This body joins a tilting water inlet to a spinning rotor. Datum: its flat underside, on the rotor axis.

Below, a bearing housing with a 38.5/35 mm collar is held by three M5 screws at radius 24, threads 7.5 mm in. Between body and housing lies the hood: its pad, round the collar, meets the underside out to radius 32. A 29 mm gland skirt rises 3 mm, the spindle's seal seat 4.5 mm. A seal piston with a 14.3 mm hexagon head (height 5.5 to 9.3) needs a spring ceiling at 16.5, an 8 mm bore above, and no rotation.

The 12 mm pivot pin lies at height 30, with seals 10 mm either side of its central port. Yoke eyes, radius 11.5, have inner faces at ±21. Stop the yoke at 30° on its 4 mm web, 28 to 31 mm out, and at 160° on a step in the far eye, 8 to 11 mm out. Under that eye, 30.3 mm off centre, sits a sprung 7 mm ball.

250 bar; 21 N m on either stop. Seal leakage must drain. 8,000 yearly.

So many features stand at different heights that I hot-forge the body in brass CW617N, with 4° of draft, and machine only the working faces. Seat, 29 mm chamber and piston bore are cut in one set-up, because they must run true to the spindle.

The cheeks stand at ±20.8 mm, 0.2 mm clear of each eye. The cross bore widens in ramps at the port so that no edge cuts an O-ring going in. There the side walls are about 2 mm: 25 MPa × 6.4 / 2 is 80 MPa.

A slot 14.6 mm wide keeps the piston's hexagon from turning. Two 3 mm weep holes have their lower edge at 1.8 mm, below the gland's top, so the chamber drains.

The rest for the web backs onto an upright lug. The far stop is a 6 mm tooth on the cheek; 21 N m at about 10 mm is 2.1 kN, and its sharp roots are the weak spot. A post with a 7.1 mm bore holds the ball. The hood's pad would cover all but a 0.3 mm sliver of a 4 mm drain in the bore's floor, and the bore would stay wet, so a 3 mm hole drains it through the post's outer wall. Centred at height 2.5 mm, the hole has its lower edge 0.5 mm below the bore's floor, so that water also runs out from under the spring.

The model, in FreeCAD:

```python
"""Swivel body."""

import math
import FreeCAD as App
import Part
from FreeCAD import Vector

FORGE_DRAFT = 4  # upright sides lean this much
STOCK = 1  # on forged faces that are cut
PIVOT_H = 30
PIVOT_D, RAMP, RAMP_L, PORT_Y = 12, 0.4, 0.7, 4.3  # the bore widens in ramps where O-rings pass an edge
FLANGE_R, FLANGE_H, DRUM_R, DRUM_H = 23, 6, 18, 22
LOBES, LOBE_R, LOBE_W, LOBE_H, BUTTRESS_R, SCREW_AT = 3, 29.5, 14, 12, 22, 24
BLOCK_R, BLOCK_H, BLOCK_Y = 8.2, 40.5, 20.8
CHEEK_R, CHEEK_STEPS = 6.35, ((-18, LOBE_H + 0.3), (0.5, FLANGE_H + 0.3))  # where each step begins in x, and its floor
LUG_X, LUG_W, LUG_H = (4, 14.5), 7, 53
LUG_HOLE_D, LUG_HOLE_H, LUG_SINK_D, LUG_FACE_X = 3, 48.5, 4.2, 3.6
SLOT_W, SLOT_X, SLOT_H, SLOT_ROOT_D, SLOT_ROOT_X, SLOT_ROOT_H = 3, 10, 40.7, 4.8, 7.5, 40
SADDLE_H, STOP_AT = 34, (26, 31)  # the rest for the yoke's web
TOOTH_R, TOOTH_T, TOOTH_Y = (8.2, 16), 6, 25.7  # the forward stop, on the far cheek
POST_R, POST_H, DETENT_Y = 6.8, 17.8, 30.3  # holds the parking detent under the far eye
BALL_BORE = 7.1
BALL_FLOOR = 1.5
DRAIN_D, DRAIN_H = 3, 2.5  # through the post's outer wall, with its sill under the ball bore's floor
CHAMBER_D, CHAMBER_H = 29, 6  # takes the face seal's leakage
WEEP_D, WEEP_H, WEEP_ANGLE, WEEP_X = 3, 3.3, -42, 9.5  # two holes, with their sills under the chamber's floor
POCKET_W, POCKET_L, POCKET_H = 14.6, 24, 16.5  # keeps the seal piston from turning
SCREW_M = 5
SCREW_CORE = 4.2
SCREW_TAP_H = 8.8
SCREW_DRILL_H = 10.1
TILT_LOW = 30
TILT_OVER = 160
EYE_IN = 21
WEB_T = 4
REBATE_ENDS = (2, -2.8)
PISTON_D = 8

UP = Vector(0, 0, 1)


def sind(angle):
    return math.sin(math.radians(angle))


def cosd(angle):
    return math.cos(math.radians(angle))


def tand(angle):
    return math.tan(math.radians(angle))


def polar(radius, angle):
    return Vector(radius * cosd(angle), radius * sind(angle), 0)


def polygon(points):
    return Part.Face(Part.makePolygon([*points, points[0]]))


def both_ways(face, reach):
    """A face extruded by reach to each side."""
    return face.translated(reach * -1).extrude(reach * 2)


def turned(*points):
    """A profile of (diameter, z), revolved about z."""
    return polygon([Vector(d / 2, 0, z) for d, z in points]).revolve(Vector(0, 0, 0), UP, 360)


def stepped(start, *steps):
    """A stepped bore or shaft along z from start; each step is its diameter and its end."""
    points = [(0, start)]
    for d, end in steps:
        points += [(d, start), (d, end)]
        start = end
    return turned(*points, (0, start))


def seat(size, depth):
    """A bore with a lead-in for a seal."""
    return turned((0, 0), (size + 0.6, 0), (size, 0.5), (size, depth), (0, depth))


def relieved(bore, start, end, *spans):
    """A bore along -y. It widens in ramps over each span and at its end, so that no edge cuts the O-rings on their way in."""
    ramps = [point for a, b in (*spans, (end, end + 1)) for point in ((bore, a - RAMP_L), (bore + 2 * RAMP, a), (bore + 2 * RAMP, b), (bore, b + RAMP_L))]
    return turned((0, start), (bore, start), *ramps, (0, ramps[-1][1])).rotated(Vector(0, 0, 0), Vector(1, 0, 0), 90)


def creases(part):
    """The edges at which two faces meet at an angle, above the parting."""
    edges = []
    for edge in part.Edges:
        faces = part.ancestorsOfType(edge, Part.Face)
        if len(faces) < 2:  # a seam
            continue
        middle = edge.valueAt(edge.getParameterByLength(edge.Length / 2))
        normals = [face.normalAt(*face.Surface.parameter(middle)) for face in faces]
        if normals[0].getAngle(normals[-1]) > math.radians(10) and middle.z >= 0:
            edges.append(edge)
    return edges


def eased(part, radius):
    return part.makeFillet(radius, creases(part))


def around(centre, start, end):
    """The short arc about a centre."""
    way = (start + end) * 0.5 - centre
    middle = centre + way * ((start - centre).Length / way.Length)
    return Part.Arc(start, middle, end).toShape()


def belt(radius, *centres):
    """The outline of a belt around equal discs, which are listed counterclockwise."""
    edges = []
    for i, centre in enumerate(centres):
        following = centres[(i + 1) % len(centres)]
        comes = (centre - centres[i - 1]).normalize()
        goes = (following - centre).normalize()
        tip = (comes - goes).normalize()
        side = goes.cross(UP) * radius
        edges.append(Part.Arc(centre + comes.cross(UP) * radius, centre + tip * radius, centre + side).toShape())
        edges.append(Part.LineSegment(centre + side, following + side).toShape())
    return edges


def drafted(outline, height):
    """A forged solid that stands on the stock under the parting. Its outline is smooth and runs counterclockwise."""
    lean = height * tand(FORGE_DRAFT)

    def raised(edge, at):
        return edge.valueAt(at) + UP.cross(edge.tangentAt(at)) * lean + UP * height

    rim, faces = [], []
    for edge in outline:
        first, last = edge.FirstParameter, edge.LastParameter
        start, end = raised(edge, first), raised(edge, last)
        slope = Part.LineSegment(edge.valueAt(first), start).toShape()
        if isinstance(edge.Curve, Part.Circle):
            rim.append(Part.Arc(start, raised(edge, (first + last) / 2), end).toShape())
            faces += slope.revolve(edge.Curve.Center, edge.Curve.Axis, math.degrees(last - first)).Faces
        else:
            rim.append(Part.LineSegment(start, end).toShape())
            faces += slope.extrude(end - start).Faces
    faces += [Part.Face(Part.Wire(outline)), Part.Face(Part.Wire(rim))]
    return Part.Solid(Part.Shell(faces)).translated(Vector(0, 0, -STOCK))


def arch(across, radius, top):
    """A round top on drafted sides that stand on the body's parting."""
    side = (radius * cosd(FORGE_DRAFT), top - radius + radius * sind(FORGE_DRAFT))
    foot = side[0] + (side[1] + STOCK) * tand(FORGE_DRAFT)
    right, left = across * side[0] + UP * side[1], across * -side[0] + UP * side[1]
    sides = Part.makePolygon([left, across * -foot - UP * STOCK, across * foot - UP * STOCK, right])
    return Part.Face(Part.Wire([Part.Arc(right, UP * top, left).toShape(), *sides.Edges]))


def lobed(radius, at, lobe_r, blend):
    """A circle with round lobes on it, blended by fillets."""
    reach = radius + blend
    angle = math.degrees(math.acos((reach**2 + at**2 - (lobe_r + blend) ** 2) / (2 * reach * at)))
    share = lobe_r / (lobe_r + blend)
    x, y = at + (reach * cosd(angle) - at) * share, reach * sind(angle) * share
    side_r, side_angle = math.hypot(x, y), math.degrees(math.atan2(y, x))
    pitch = 360 / LOBES
    outline = []
    for i in range(LOBES):
        turn = i * pitch
        points = [
            polar(side_r, turn - side_angle),
            polar(side_r, turn + side_angle),
            polar(radius, turn + angle),
            polar(radius, turn + pitch - angle),
            polar(side_r, turn + pitch - side_angle),
        ]
        centres = [polar(at, turn), polar(reach, turn + angle), Vector(0, 0, 0), polar(reach, turn + pitch - angle)]
        outline += [around(*arc) for arc in zip(centres, points, points[1:])]
    return outline


def pivot_block():
    half = BLOCK_Y + STOCK + PIVOT_H * tand(FORGE_DRAFT)
    top = half - LUG_H * tand(FORGE_DRAFT)
    corners = [(-half, -STOCK), (half, -STOCK), (top, LUG_H - STOCK), (-top, LUG_H - STOCK)]
    ends = both_ways(polygon([Vector(0, y, z) for y, z in corners]), Vector(LOBE_R, 0, 0))
    block = both_ways(arch(Vector(1, 0, 0), BLOCK_R, BLOCK_H), Vector(0, LOBE_R, 0)).common(ends)
    return eased(block, 1.5)


def lug():
    """The upright lug, and behind it the rest that stops the yoke's web at its lowest tilt."""
    lean = tand(FORGE_DRAFT)
    near, far = [(u * cosd(TILT_LOW) + WEB_T / 2 * sind(TILT_LOW), PIVOT_H + u * sind(TILT_LOW) - WEB_T / 2 * cosd(TILT_LOW)) for u in STOP_AT]
    saddle = [(near[0] - 1, SADDLE_H), (LUG_X[1] + (LUG_H + 1 - SADDLE_H) * lean, SADDLE_H)]
    points = [(LUG_X[0] - (LUG_H + 3) * lean, -2), (far[0] + (far[1] + 2) * lean, -2), far, near, *saddle, (LUG_X[1], LUG_H + 1), (LUG_X[0], LUG_H + 1)]
    side = both_ways(polygon([Vector(x, 0, z) for x, z in points]), Vector(0, LOBE_R, 0))
    side = side.makeFillet(2.5, [
        edge for edge in side.Edges
        if edge.BoundBox.YLength > LOBE_R and abs(edge.CenterOfMass.z - SADDLE_H) < 1
    ])
    part = arch(Vector(0, 1, 0), LUG_W / 2, LUG_H).extrude(Vector(2 * LOBE_R, 0, 0)).common(side)
    return eased(part, 0.8)


def far_side():
    """The post for the detent, and stock for the tooth."""
    post = drafted(
        belt(POST_R, Vector(0, 2 * BLOCK_Y - DETENT_Y, 0), Vector(0, DETENT_Y, 0)),
        POST_H + 2 * STOCK,
    )
    corners = [Vector(11.5 + x, 19 + y, 0) for x, y in ((-5, -6), (5, -6), (5, 6), (-5, 6))]
    stock = drafted(belt(4, *corners), PIVOT_H + 3.5)
    return eased(post.fuse(stock).removeSplitter(), 1)


def body_forging():
    top = eased(pivot_block().fuse(lug()).removeSplitter(), 2)

    half = [(LOBE_W, -STOCK), (LOBE_W, FLANGE_H), (LOBE_W / 2 + 0.6, FLANGE_H), (LOBE_W / 2, LOBE_H)]
    profile = [*half, *((-y, z) for y, z in reversed(half))]
    bar = polygon([Vector(0, y, z) for y, z in profile]).extrude(Vector(LOBE_R + 5, 0, 0))
    bar = bar.makeFillet(1.5, [
        edge for edge in bar.Edges
        if edge.BoundBox.XLength > LOBE_R and abs(edge.CenterOfMass.y) < LOBE_W - 1 and edge.CenterOfMass.z > 0
    ])

    part = stepped(-STOCK, (3 * LOBE_R, FLANGE_H))
    for i in range(LOBES):
        part = part.fuse(bar.rotated(Vector(0, 0, 0), UP, i * 360 / LOBES)).removeSplitter()
    flange = drafted(lobed(FLANGE_R, SCREW_AT, LOBE_R - SCREW_AT, 20), DRUM_H)
    part = eased(part.common(flange).removeSplitter(), 1)
    drum = drafted(lobed(DRUM_R, BUTTRESS_R - 5, 5, 2), DRUM_H + STOCK)
    part = eased(part.fuse(drum).removeSplitter(), 1)
    part = eased(part.fuse(top).removeSplitter(), 0.6)
    return part.fuse(far_side()).removeSplitter()


def tooth_outline():
    """In x and z from the pivot; the step in the yoke's far eye meets its underside."""
    (inner, outer), under = TOOTH_R, REBATE_ENDS[0]
    corners = [(outer, under), (inner, under), (inner, under - TOOTH_T), (outer, under - TOOTH_T)]
    return [(-r * cosd(TILT_OVER) - w * sind(TILT_OVER), w * cosd(TILT_OVER) - r * sind(TILT_OVER)) for r, w in corners]


body = body_forging().cut(stepped(-2 * STOCK, (4 * LOBE_R, 0)))

for x, z in CHEEK_STEPS:  # cheeks for the yoke's eyes
    y = -BLOCK_Y - CHEEK_R
    cheek = belt(CHEEK_R, Vector(x, y, z), Vector(2 * DRUM_R - x, y, z))
    body = body.cut(Part.Face(Part.Wire(cheek)).extrude(Vector(0, 0, BLOCK_H)))

far_cheek = Vector(0, BLOCK_Y, PIVOT_H)
cheek = [
    (-LOBE_R, BLOCK_H),
    (LOBE_R, BLOCK_H),
    (LOBE_R, -BLOCK_H),
    (POST_R, -BLOCK_H),
    (POST_R, POST_H - PIVOT_H),
    (-LOBE_R, POST_H - PIVOT_H),
]
body = body.cut(polygon([far_cheek + Vector(x, 0, z) for x, z in cheek]).extrude(Vector(0, BLOCK_Y, 0)))
tooth = polygon([far_cheek + Vector(x, 0, z) for x, z in tooth_outline()])
body = body.fuse(tooth.extrude(Vector(0, TOOTH_Y - BLOCK_Y, 0))).removeSplitter()

body = body.cut(stepped(0, (CHAMBER_D, CHAMBER_H)))
pocket_y = (POCKET_L - POCKET_W) / 2
pocket = belt(POCKET_W / 2, Vector(0, -pocket_y, 0), Vector(0, pocket_y, 0))
body = body.cut(Part.Face(Part.Wire(pocket)).extrude(Vector(0, 0, POCKET_H)))
body = body.cut(seat(PISTON_D, PIVOT_H - POCKET_H).translated(Vector(0, 0, POCKET_H)))

screw_hole = stepped(0, (SCREW_M, SCREW_TAP_H), (SCREW_CORE, SCREW_DRILL_H))
for i in range(LOBES):
    body = body.cut(screw_hole.translated(polar(SCREW_AT, i * 360 / LOBES)))

body = body.cut(relieved(PIVOT_D, -EYE_IN, BLOCK_Y, (-PORT_Y, PORT_Y)).translated(Vector(0, 0, PIVOT_H)))
body = body.cut(stepped(BALL_FLOOR, (BALL_BORE, POST_H)).translated(Vector(0, DETENT_Y, 0)))
body = body.cut(Part.makeCylinder(DRAIN_D / 2, 2 * POST_R, Vector(0, DETENT_Y, DRAIN_H), Vector(0, 1, 0)))

for x, angle in ((0, WEEP_ANGLE), (WEEP_X, 90)):
    body = body.cut(Part.makeCylinder(WEEP_D / 2, LOBE_R, Vector(x, 0, WEEP_H), polar(1, angle)))

lug_hole = turned(
    (0, -1),
    (LUG_SINK_D, -1),
    (LUG_SINK_D, 0),
    (LUG_HOLE_D, (LUG_SINK_D - LUG_HOLE_D) / 2),
    (LUG_HOLE_D, LUG_X[1]),
    (0, LUG_X[1]),
)
body = body.cut(
    lug_hole.rotated(Vector(0, 0, 0), Vector(0, 1, 0), 90).translated(Vector(LUG_FACE_X, 0, LUG_HOLE_H))
)

body = body.cut(Part.makeBox(2 * SLOT_X, 2 * LUG_W, SLOT_W, Vector(-SLOT_X, -LUG_W, SLOT_H)))
body = body.cut(
    Part.makeCylinder(SLOT_ROOT_D / 2, 2 * LUG_W, Vector(SLOT_ROOT_X, -LUG_W, SLOT_ROOT_H), Vector(0, 1, 0))
)

result = body.removeSplitter()
Part.show(result)
```
